Beginners will fly this airplane into the floor. The propeller must then come off unbroken and go back on by hand. Your piece joins it to the shaft.

Datum: the back face of the propeller's hub, z forward. The shaft's knurled end, 1.4 mm thick, reaches from a gear's hub at z -5 to z -0.2. The propeller's hub is 6.2 mm in diameter. On two opposite sides, at right angles to its two blades, it has a ledge 3 mm wide that stands out 0.4 mm; its front face is at z 1.1 at the rim and rises toward the axis, 50 degrees off it. The back of the hub will get a socket for whatever drives it. Inside the spinner, which is soft foam, you have 4.75 mm each side of the axis, in a slot 3.4 mm wide that ends at z 3.1, and behind the hub a radius of 6.6 mm.

Thrust is 0.4 N forward, torque 7.5 mN m at most. The propeller should hold against several newtons of straight pull, but let go when a blade's tip, 65 mm out, is pushed along the axis with about 1 N. 100,000 a year.

Holding and letting go are split by direction. Two sprung claws grip the hub's ledges, and a short pyramid turns it.

Acetal springs well and resists wear, and one moulding makes the whole piece. The claws are 3 mm wide and grow from 0.9 mm just below the hook to 1.3 mm at a yoke 1.5 mm thick, far back at z -5. That gives them about 4.5 mm to bend. Their hooks match the 50-degree slope and sit 0.06 mm tight, so they draw the hub onto its seat. I estimate that a straight pull needs 14 N, as both claws must open, while 0.7 N at a blade's tip has 20 times the lever and prises the hub out of both. Both are to be tested.

The pyramid is 3.6 x 2.6 mm at its foot and only 1.5 mm high, with sides leaning 27 degrees, so the hub can tip off it. The blind bore is 1.36 mm on the 1.4 mm knurl, with a lead-in at the rear.

The part in CadQuery (millimetres):

```python
"""Propeller adapter. Two claws draw the hub onto a short pyramid. They hold about 14 N along the shaft, and 0.7 N at a blade's tip levers the propeller off.."""

import math
import cadquery as cq


def tan(degrees):
    return math.tan(math.radians(degrees))


GRIP = 0.04
ADAPTER_SEAT = 1.4
SPUR_END = 5
DRIVER = (3.6, 2.6, 1.5)
DRIVER_TAPER = 27
CLAW_WIDE, CLAW_THICK, CLAW_PLAY, CLAW_PRELOAD = 3, 0.8, 0.05, 0.06
CLAW_ROOT, YOKE_THICK = 1.3, 1.5  # each claw thickens from its tip to the yoke
CATCH, CATCH_HIGH, CATCH_SLOPE = 0.4, 1.1, 50  # two ledges on the propeller's hub
PROP_SEAT = 10
PROP_HUB = 6.2


def flatted(diameter, across, height):
    """A round with two flats."""
    flats = cq.Workplane("XY").rect(2 * diameter, across).extrude(height)
    return cq.Workplane("XY").circle(diameter / 2).extrude(height).intersect(flats)


def driver():
    """The pyramid on the adapter. It tapers enough for the hub to tip off it."""
    long, wide, high = DRIVER
    inset = 2 * high * tan(DRIVER_TAPER)
    return (
        cq.Workplane("XY")
        .rect(long, wide)
        .workplane(offset=high)
        .rect(long - inset, wide - inset)
        .loft(ruled=True)
    )


def catch_level(y):
    """Height of the sloped ledge on the propeller's hub."""
    return CATCH_HIGH + (PROP_HUB / 2 + CATCH - y) / tan(CATCH_SLOPE)


def claw_profile():
    """(y, z) of a claw and its half of the yoke."""
    back, crest = SPUR_END - PROP_SEAT, PROP_HUB / 2 + CLAW_PLAY
    inside, outside = crest + CATCH, crest + CATCH + CLAW_THICK
    under, edge = (catch_level(y + CLAW_PRELOAD) for y in (inside, crest))
    return [(0, back), (inside + CLAW_ROOT, back), (outside, edge + 1.4), (inside + 0.25, edge + 1.4), (crest, edge + 0.2), (crest, edge), (inside, under),
            (inside, back + YOKE_THICK + 0.4), (inside - 0.4, back + YOKE_THICK), (0, back + YOKE_THICK)]


back, rim = SPUR_END - PROP_SEAT, PROP_HUB / 2
shaft = cq.Workplane("XY", origin=(0, 0, back)).circle(1.8).extrude(-1 - back)
claws = (
    cq.Workplane("YZ")
    .polyline(claw_profile())
    .close()
    .extrude(CLAW_WIDE / 2, both=True)
    .mirror("XZ", union=True)
)
bore = (ADAPTER_SEAT - GRIP) / 2
socket = (
    cq.Workplane("XZ")
    .polyline([(0, back), (bore + 0.17, back), (bore, back + 0.3), (bore, 0), (0, 0)])
    .close()
    .revolve(360, (0, 0, 0), (0, 1, 0))
)

result = (
    shaft
    .union(flatted(PROP_HUB, 2 * (rim - 0.6), -1))
    .union(driver())
    .union(claws)
    .cut(socket)
)
```
